- Job: carries one side of a transformer's coils on the steel clamp of the lower yoke. Each limb has one in front and one behind.
- Datum: the limb's axis, and the top of the clamp's flange. The flange spans 148 to 224 mm from the core's middle plane; the core's own side is at 145 mm and must not be loaded.
- Above lies a flat pressboard end ring, 330 mm inside and 556 mm outside, with its underside 54.4 mm over the flange.
- A lead support on the same clamp begins 210 mm along from the axis. Before it, on both sides of the middle limb, a resin-glass band round the yoke and its clamps crosses over the flange, from 165 to 205 mm along.
- Clamping screws, and the thrust of a short circuit, press each limb's coils down with 100 kN; half comes here.
- It lies in transformer oil at -25 to 90 °C, close to windings of 10.5 and 35 kV.
- Yearly need: 900.

I use a plain block of densified wood, 320 x 70 x 54.4 mm, sawn from strip. It insulates, works in hot oil and needs no tooling.

The height is the room between clamp and ring. The width puts the block from 150 to 220 mm off the core's middle plane: 5 mm clear of the core, and wholly on the clamp, partly over its upright web.

At 320 mm long its outer corners lie 272 mm from the limb's axis, just inside the ring's 278 mm, so the whole length supports the ring. It also ends 5 mm short of the band beside the middle limb, and 50 mm short of the lead support.

About 20,000 mm² of its top lies under the ring, after the ring's bore and lead holes are taken off. The 50 kN then gives some 2.5 MPa. The beam has no holes; it is glued in place, and the clamped coils hold it down.

The model, in OpenSCAD:

```openscad
// Coil beam. Lies between a lower clamp and an end ring.
// The origin is the middle of its underside: on the clamp's flange, 185 mm from the limb's axis.

$fn = 96;

PACKETS = [[300, 78], [280, 132], [250, 182], [215, 224], [170, 260], [110, 290]];  // strip width, stack over it: a 310 circle
CORE_W = PACKETS[0][0];
WINDOW_H = 750;
YOKE_LOW = 319;
LIMB_L = WINDOW_H + CORE_W;  // between the yokes' middles
YOKE_HIGH = YOKE_LOW + LIMB_L;
FRAME_H = 203.2;
// double discs in each half of an HV coil; the tap switch bridges the break between the halves
DISCS = 14;
DISC_H = 18;
DISC_DUCT = 4;
TAP_BREAK = 18;
DISC_PITCH = DISC_H + DISC_DUCT;
HALF_H = DISCS * DISC_PITCH - DISC_DUCT;
COIL_H = 2 * HALF_H + TAP_BREAK;
END_RING_H = 56;
COIL_Z = (YOKE_LOW + YOKE_HIGH - COIL_H) / 2;
BEAM_L = 320;
BEAM_W = 70;
BEAM_H = COIL_Z - END_RING_H - YOKE_LOW - FRAME_H / 2;

translate([-BEAM_L / 2, -BEAM_W / 2, 0])
    cube([BEAM_L, BEAM_W, BEAM_H]);
```
